A weight sits at the bottom of a plastic box on the side of a pool cleaner, and this part closes the box over it. Datum: the box's mouth, z = 0; x is measured from the cleaner's centre line.

- The box is 34 mm wide outside and reaches x = 81. Its opening is 30 mm wide and ends at x = 78.7.
- On the inner side it meets an oval collar that reaches x = 43.5 and is 59 mm wide.
- The weight's top is 17.6 mm below the mouth, from x = 45.5 to 76.5. It must not lift when the cleaner jolts or lies upside down; it weighs 2 N. It is bedded in polyurethane sealant, so that the jolts can't shake it.
- A strap passes at x = 81.3 and must stay free.
- The box is ASA. Chlorinated water, sun.
- 20,000 a year.

The cover has two jobs, closing the box and keeping the weight down, and one ASA moulding does both. ASA matches the box, so solvent cement fuses them.

The lid is 2 mm thick and flush with the box's outer face at x = 81, clear of the strap. Its inner edge follows the collar's oval, about 0.7 mm clear of it.

Beneath it a lip 3 mm deep plugs the opening on three sides, with 0.1 mm for cement, which locates the lid. The lip is hollowed to 1.5 mm walls, so it has no thick section to sink. The leg is as thick as the lid and can leave a faint sink line on top, which does no harm.

From the middle a leg 18 mm wide and 2 mm thick reaches down 17.0 mm. It stops 0.6 mm above the weight, so that every lid seats fully: usual tolerances of about 0.3 mm on the box's depth, 0.15 mm on the weight and 0.1 mm on the leg add up to 0.55 mm, and with a gap of 0.2 mm a lid could stand 0.35 mm proud. The sealant keeps the weight still, and the leg holds it in the box should the sealant let go. The weight could then rise by the gap, which is 0.6 mm, or 1.15 mm with every tolerance against it. Lip and leg are drafted, and the mould parts under the lid.

The model, in FreeCAD:

```python
"""Ballast cover."""

import math

import FreeCAD as App
import Part
from FreeCAD import Vector

WALL = 2.3  # of the rigid mouldings
DRAFT = 0.7
GLUE = 0.1  # bond line of a solvent-cemented joint
PLAY = 0.2  # running clearance a side
SLACK = 0.6  # lengthwise room where several tolerances add up
CORNER = 0.6  # inside radius of the mouldings
SEAM_AT = 24
HOUSING_TOP = 136
HOUSING = [(SEAM_AT, 53, 45.3, 41), (50, 50.5, 45, 37.5), (73, 47.5, 44.7, 34), (100, 46, 44.4, 31.5), (HOUSING_TOP, 45, 44, 30)]
BOX_LOW = 63
BOX_TOP = 141
BOX_X = 81
BOX_CHEEK_X = 38.6
BOX_HALF = 17
BOX_WALL = 2
COVER_T = 2
COVER_LIP = 3
COVER_RIB = 1.5
BALLAST_X = (45.5, 76.5)
BALLAST_L = 58
COVER_LEG_W = 18
BALLAST_AT = BOX_LOW + WALL + GLUE


def oval(z, back, belly, half):
    """The body's section."""
    ellipse = Part.Ellipse(Vector((belly - back) / 2, 0, z), (back + belly) / 2, half)
    return Part.Face(Part.Wire(ellipse.toShape()))


def oblong(z, x0, x1, half, height, taper, up=True):
    """A block that narrows by the taper angle, upwards or downwards from z."""
    inset = height * math.tan(math.radians(taper))
    block = Part.makeWedge(x0, 0, -half, -half + inset, x0 + inset, x1, height, half, half - inset, x1 - inset)
    # The wedge narrows along y
    block.rotate(Vector(0, 0, 0), Vector(1, 0, 0), 90 if up else -90)
    block.translate(Vector(0, 0, z))
    return block


x0, x1, half = BALLAST_X[0] + 1, BOX_X - WALL - GLUE, BOX_HALF - BOX_WALL - GLUE
recess = oblong(-COVER_LIP, x0 + COVER_RIB, x1 - COVER_RIB, half - COVER_RIB, COVER_LIP, 2)
recess = recess.makeFillet(CORNER, [e for e in recess.Edges if e.CenterOfMass.z > 0.1 - COVER_LIP])

part = oblong(0, BOX_CHEEK_X + 0.2, BOX_X, BOX_HALF, COVER_T, 3)
part = part.cut(oval(0, *(size + PLAY for size in HOUSING[-1][1:])).extrude(Vector(0, 0, COVER_T)))
# The lip plugs the pocket
part = part.fuse(oblong(0, x0, x1, half, COVER_LIP, 2, up=False))
part = part.cut(recess)
middle = sum(BALLAST_X) / 2
leg = oblong(0, middle - COVER_LEG_W / 2, middle + COVER_LEG_W / 2, COVER_T / 2, BOX_TOP - BALLAST_AT - BALLAST_L - SLACK, DRAFT, up=False)
part = part.fuse(leg).removeSplitter()

result = part
Part.show(result)
```
